One half of the cover round a truck's tilting steering column; a mirrored half meets it on the column's middle plane. Sizes run from the wheel's hub: along the column, then across it. Inside, a steel arm's outer face lies 51 from the middle plane, with M3 threads at (128, 8) and (175, -12). The wheel's shaft, 21 across, enters at the hub end. The column tilts 15° about (178, -69), where fixed hinge ears reach out to a radius of 26; their supports stand 72 from the middle plane. An 18 mm release button points from there toward the driver, 28° off the column's line. Three 5 mm cables, spread over about 27, enter from below near 138. Hands touch it daily. We need 1,200 a year for five years.

Six thousand pieces of a rounded, hollow shape carry the price of a mould, and ABS gives a tough, coloured surface without paint. The wall is 3 mm, with 1° of draft at the wells and the hinge's opening.

The shell is 68 deep, which leaves 4 to the hinge's supports. Its edges curve in over the outer 28, so hands meet no corner.

Since the shell tilts round ears that stand still, their opening is a circle about the tilt axis, 56 across. It clears them at every angle.

Two wells sink to the arm's face at 51, so short M3 screws clamp plastic straight onto steel. Shaft, button and cables pass through half-openings of 24, 20 and 32 on the parting plane; the other half completes them. A shallow groove runs across the outside.

CAD program (build123d, mm):

```python
"""Near column shell."""

from functools import cache
from math import acos, cos, hypot, radians, sin, tan
from build123d import *

CUT = Mode.SUBTRACT
DRAFT = 1  # degrees, at the wells and the hinge's opening
SEAM_W = 1.5
TRIM_WALL = 3
SEAM_DEPTH = 0.8
WHEEL_RAKE = 28
COLUMN_PIVOT = (178, -69)
ARM_HALF = 46
ARM_T = 5
SHELL_HALF = 68
POD_SEAM = 138
SHELL_SCREWS = [(128, 8), (175, -12)]
TILT_EAR = 8
DOWEL_PITCH = 32
RELEASE_D, RELEASE_REACH = 18, 85  # the button that frees the column's hinge
POD = [(20, -52, 26), (92, -78, 40), (138, -165, 36), (232, -108, 45), (240, 14, 60), (130, 60, 80), (20, 52, 26)]


def polar(r, angle, centre=(0, 0)):
    return centre[0] + r * cos(radians(angle)), centre[1] + r * sin(radians(angle))


def box_of(x0, x1, y0, y1, r=0):
    return [(x0, y0, r), (x1, y0, r), (x1, y1, r), (x0, y1, r)]


def rounded(points, radii, closed):
    """Lines and arcs along the points, each corner rounded to its radius."""
    marks = []
    for k, (p, r) in enumerate(zip(points, radii)):
        if not r:
            marks.append([p])
            continue
        back, on = (points[k - 1] - p).normalized(), (points[(k + 1) % len(points)] - p).normalized()
        half = acos(back.dot(on)) / 2
        marks.append([p + back * (r / tan(half)), p + (back + on).normalized() * (r / sin(half) - r), p + on * (r / tan(half))])
    edges = []
    for mark, following in zip(marks, marks[1:] + [marks[0] if closed else None]):
        if len(mark) == 3:
            edges.append(Edge.make_three_point_arc(*mark))
        if following and (following[0] - mark[-1]).length > 1e-6:
            edges.append(Edge.make_line(mark[-1], following[0]))
    return Wire(edges)


def contour(corners, z=0):
    """A closed wire through corners (x, y) or (x, y, radius)."""
    return rounded([Vector(c[0], c[1], z) for c in corners], [c[2] if len(c) > 2 else 0 for c in corners], True)


def inward(corners):
    """The inward normal of each side of an anticlockwise outline."""
    return [Vector(a[1] - b[1], b[0] - a[0]).normalized() for a, b in zip(corners, corners[1:] + corners[:1])]


def inset(corners, by):
    """An anticlockwise outline moved inward, by one amount or by one for each side."""
    normals, out = inward(corners), []
    by = by if isinstance(by, list) else [by] * len(corners)
    for k, c in enumerate(corners):
        m, n, p, q = normals[k - 1], normals[k], by[k - 1], by[k]
        turn = m.X * n.Y - m.Y * n.X
        r = max(c[2] - (p + q) / 2 * (1 if turn > 0 else -1), 1) if len(c) > 2 and c[2] else 0
        out.append((c[0] + (p * n.Y - q * m.Y) / turn, c[1] + (q * m.X - p * n.X) / turn, r))
    return out


def prism(corners, z0, z1, draft=0, plane=Plane.XY):
    """An outline at z0 carried to z1; with draft it narrows on the way."""
    if not draft:
        return Solid.extrude(plane * Face(contour(corners, z0)), plane.z_dir * (z1 - z0))
    return Solid.make_loft([plane * contour(corners, z0), plane * contour(inset(corners, abs(z1 - z0) * tan(radians(draft))), z1)], True)


def peg(d, at, z0, z1, draft=0):
    """A round of diameter d at z0, narrowing toward z1."""
    plane, high = Plane((at[0], at[1], z0), z_dir=(0, 0, 1 if z1 > z0 else -1)), abs(z1 - z0)
    return Solid.make_cone(d / 2, d / 2 - high * tan(radians(draft)), high, plane) if draft else Solid.make_cylinder(d / 2, high, plane)


def faired(rows, count=15):
    """Rows (z, corners) at even steps, on curves through the given ones that never overshoot them."""
    flat = [[z, *(v for c in corners for v in c)] for z, corners in rows]
    steps = [hypot(b[0] - a[0], max(abs(v - u) for k, (u, v) in enumerate(zip(a, b)) if k % 3)) for a, b in zip(flat, flat[1:])]
    rates = [[(v - u) / h for u, v in zip(a, b)] for a, b, h in zip(flat, flat[1:], steps)]
    slopes = [rates[0], *([2 * p * q / (p + q) if p * q > 0 else 0 for p, q in zip(a, b)] for a, b in zip(rates, rates[1:])), rates[-1]]
    out = []
    for i in range(count):
        s, k = i * sum(steps) / (count - 1), 0
        while k < len(steps) - 1 and s > steps[k]:
            s, k = s - steps[k], k + 1
        t, h = s / steps[k], steps[k]
        v = [(1 + 2 * t) * (1 - t) ** 2 * a + t * (1 - t) ** 2 * h * p + t * t * (3 - 2 * t) * b + t * t * (t - 1) * h * q for a, b, p, q in zip(flat[k], flat[k + 1], slopes[k], slopes[k + 1])]
        out.append((v[0], [tuple(v[j:j + 3]) for j in range(1, len(v), 3)]))
    return out


def dome(rows, wall=0, smooth=True, roofed=True):
    """A body lofted upward through rows (z, corners). With a wall: the room inside it, open below."""
    rows = faired(rows) if smooth else rows
    if wall:
        inner = []
        for k, (z, corners) in enumerate(rows):
            (z0, low), (z1, high) = rows[max(k - 1, 0)], rows[min(k + 1, len(rows) - 1)]
            leans = [n.dot(Vector(b[0] - a[0], b[1] - a[1])) / (z1 - z0) for n, a, b in zip(inward(corners), low, high)]
            inner.append((z - (k == 0), inset(corners, [wall * min(hypot(1, lean), 2.5) for lean in leans])))
        rows = inner
    body = Solid.make_loft([contour(corners, z) for z, corners in rows], not smooth)
    return body.split(Plane.XY.offset(rows[-1][0] - wall), Keep.BOTTOM) if wall and roofed else body


def swelling(corners, levels):
    """Rows for a dome over an outline, from (z, inset) pairs."""
    return [(z, inset(corners, by)) for z, by in levels]


def with_wells(outer, room, points, floor, top, wall, d, screw, plane=Plane.XY):
    """Sinks screw wells of diameter d into a shell, their undersides at floor."""
    mouth = d + 2 * (top - floor) * tan(radians(DRAFT))
    outer = outer.cut(*(plane * peg(mouth, p, top, floor + wall, DRAFT) for p in points))
    room = room.cut(*(plane * peg(mouth + 2 * wall, p, top, floor, DRAFT) for p in points))
    return outer, room.fuse(*(plane * peg(screw, p, floor - 1, floor + wall + 1) for p in points))


def moulded(form):
    """A moulding is its outer body less the room that the core takes."""
    outer, room = form
    add(outer)
    if room:
        add(room, mode=CUT)


def across(x):
    """A plane square to the column at x; thickness runs from it away from the hub."""
    return Plane((x, 0, 0), (0, 1, 0), (1, 0, 0))


RELEASE = Plane((0, 0, 0), (0, 0, 1), (*polar(1, 180 + WHEEL_RAKE), 0)).location


@cache
def column_shell_form():
    rows = swelling(POD, [(0, 0), (40, 1.5), (56, 6), (64, 13), (SHELL_HALF, 22)])
    outer, room = with_wells(dome(rows), dome(rows, TRIM_WALL), SHELL_SCREWS, ARM_HALF + ARM_T, SHELL_HALF + 5, 2.5, 12, 3.4)
    shaft, way = Solid.make_cylinder(12, 30, across(10)), Solid.make_cylinder(16, 50, Plane((138, -120, 0), z_dir=(0, -1, 0)))
    release = Pos(*COLUMN_PIVOT) * RELEASE * peg(RELEASE_D + 2, (0, 0), 50, RELEASE_REACH + 10)
    seam = prism(box_of(POD_SEAM, POD_SEAM + SEAM_W, -125, 100), -1, SHELL_HALF + 1) - dome(rows, SEAM_DEPTH)
    return outer - seam, room.fuse(shaft, way, release, peg(DOWEL_PITCH + 2 * (TILT_EAR + 4), COLUMN_PIVOT, 50, SHELL_HALF + 2, DRAFT))


form = column_shell_form

with BuildPart() as part:
    moulded(form())

result = part.part
```
